The last gear of a camera's tilt drive also has to limit the swing. It runs dry in a sealed, nitrogen-filled cheek, slowly, at 27 degrees/s, with 1 N m at most.

It sits on a trunnion 11.95 mm in diameter, against a shoulder 1 mm off the fork's face; the trunnion goes on for 8 mm and has a flat for a screw along its last 4.5 mm. With the camera straight ahead, the flat faces away from the idler. The cover leaves 9.5 mm from the fork's face.

An idler of module 0.5 with 65 teeth, 3 wide, starts level with the shoulder, its axis 34.25 away. The motor's 18-tooth pinion turns at 18 rpm and drives that idler.

A fixed pin, 3 mm in diameter, stands 13.5 from the trunnion's axis toward the idler. The camera needs 90 degrees each way from straight ahead, and must stop soon after. We build 300 cameras a year, with one such gear in each.

Speed and spacing agree on the tooth count: 18 rpm x 18 / 72 = 4.5 rpm, or 27 degrees/s, and 72 + 65 teeth of module 0.5 give 34.25 mm. So it has 72 teeth, 3 mm wide.

At 1 N m the tooth force is 1 / 0.018 = 56 N, which brass carries. C360 turns and hobs cleanly and runs well without oil.

The stop is a curved slot in the gear's web, 3.4 mm wide on a 13.5 mm radius, reaching 92 degrees each way. With the pin's play it stops just short of 93 degrees. The pin then takes 1 / 0.0135 = 74 N. The slot leaves 2.2 mm of rim under the teeth and clears the hub.

The hub is 20 mm across and brings the length to 8 mm, 0.5 mm under the cover. It holds an M3 set screw on the side away from the slot, bearing on the trunnion's flat.

The part in build123d (millimetres):

```python
"""Tilt gear."""

import math
from build123d import *

X, Y, Z = Vector(1, 0, 0), Vector(0, 1, 0), Vector(0, 0, 1)
SIDES = (-1, 1)
TRUNNION_D = 12
HEAD_MODULE = 0.5
TILT_TEETH = 72
HEAD_GEAR_WIDE, HEAD_GEAR_LONG, HUB_SCREW = 3, 8, 5.5
STOP_PIN = (3, 14)
STOP_R = 13.5
STOP_SWING = 92


def seat(point, out, x=None):
    """The place of something whose z axis points out of a face."""
    return Plane(origin=point, z_dir=out, x_dir=x or (Y if abs(out.X) > 0.9 else X)).location


def broken(corners):
    """The points of a polygon; a third number chamfers that corner."""
    points = []
    for k, (u, v, *size) in enumerate(corners):
        if not size:
            points.append((u, v))
            continue
        for other in (corners[k - 1], corners[(k + 1) % len(corners)]):
            far = math.dist((u, v), other[:2])
            points.append((u + (other[0] - u) * size[0] / far, v + (other[1] - v) * size[0] / far))
    return points


def half_section(profile):
    """Radii and heights of a turned profile of (diameter, z) or (diameter, z, chamfer)."""
    return broken([(d / 2, *rest) for d, *rest in profile])


def section_of(profile):
    return Face(Wire.make_polygon([(r, 0, z) for r, z in half_section(profile)]))


def turn(profile, mode=Mode.ADD):
    revolve(section_of(profile), Axis.Z, mode=mode)


def holes(points, out, steps):
    """Holes under points on a face that looks along out; steps are (diameter, depth) down the wall."""
    cutter = Solid.revolve(section_of([(0, -steps[0][1]), *[(d, -depth) for d, depth in steps], (0, -steps[-1][1])]), 360, Axis.Z)
    with Locations(*[seat(point, out) for point in points]):
        add(cutter, mode=Mode.SUBTRACT)


def drilled(points, out, d, depth):
    holes(points, out, [(d, 0), (d, depth)])


def backlash(module):
    return 0.08 * module


def flank(module, teeth, shift=0, addendum=1):
    """Radius and half angle of an involute tooth at its root, and at the foot, middle and tip of its flank."""
    pitch, pressure = module * teeth / 2, math.radians(20)
    base, root, tip = pitch * math.cos(pressure), pitch + shift - 1.25 * module, pitch + shift + addendum * module
    thick = math.pi * module / 2 + 2 * shift * math.tan(pressure) - backlash(module)

    def half(r):
        roll = math.acos(min(base / r, 1))
        return thick / (2 * pitch) + math.tan(pressure) - pressure - math.tan(roll) + roll

    return [(r, half(r)) for r in (root, max(root, base), pitch + shift, tip)]


def gear_face(module, teeth):
    """The outline of a spur gear, with a tooth on +x."""
    root, foot, middle, tip = flank(module, teeth)
    edges = []

    def point(k, way, spot):
        angle = 2 * math.pi * k / teeth + way * spot[1]
        return (spot[0] * math.cos(angle), spot[0] * math.sin(angle), 0)

    for k in range(teeth):
        for way in SIDES:
            edges.append(Edge.make_three_point_arc(*[point(k, way, spot) for spot in (foot, middle, tip)]))
            if foot != root:
                edges.append(Edge.make_line(point(k, way, root), point(k, way, foot)))
        edges.append(Edge.make_three_point_arc(*[point(k, way, tip) for way in (-1, 0, 1)]))
        edges.append(Edge.make_line(point(k, 1, root), point(k + 1, -1, root)))
    return Face(Wire.combine(edges)[0])


def cut_teeth(module, teeth, long):
    extrude(Plane.XY.offset(-2) * gear_face(module, teeth), long + 4, dir=Z, mode=Mode.INTERSECT)


def tip_d(module, teeth):
    return module * (teeth + 2)


def head_gear(teeth, bore, hub):
    tip = tip_d(HEAD_MODULE, teeth)
    return [(bore, 0, 0.3), (tip, 0), (tip, HEAD_GEAR_WIDE), (hub, HEAD_GEAR_WIDE), (hub, HEAD_GEAR_LONG, 0.3), (bore, HEAD_GEAR_LONG, 0.3)]


TILT_GEAR = head_gear(TILT_TEETH, TRUNNION_D, 20)

with BuildPart() as gear:
    turn(TILT_GEAR)
    cut_teeth(HEAD_MODULE, TILT_TEETH, HEAD_GEAR_LONG)
    with BuildSketch():  # the stop pin runs in this slot
        SlotArc(Edge.make_circle(STOP_R, start_angle=-STOP_SWING, end_angle=STOP_SWING), STOP_PIN[0] + 0.4)
    extrude(amount=HEAD_GEAR_WIDE, mode=Mode.SUBTRACT)
    drilled([(-10, 0, HUB_SCREW)], -X, 3, 10)  # M3

result = gear.part
```
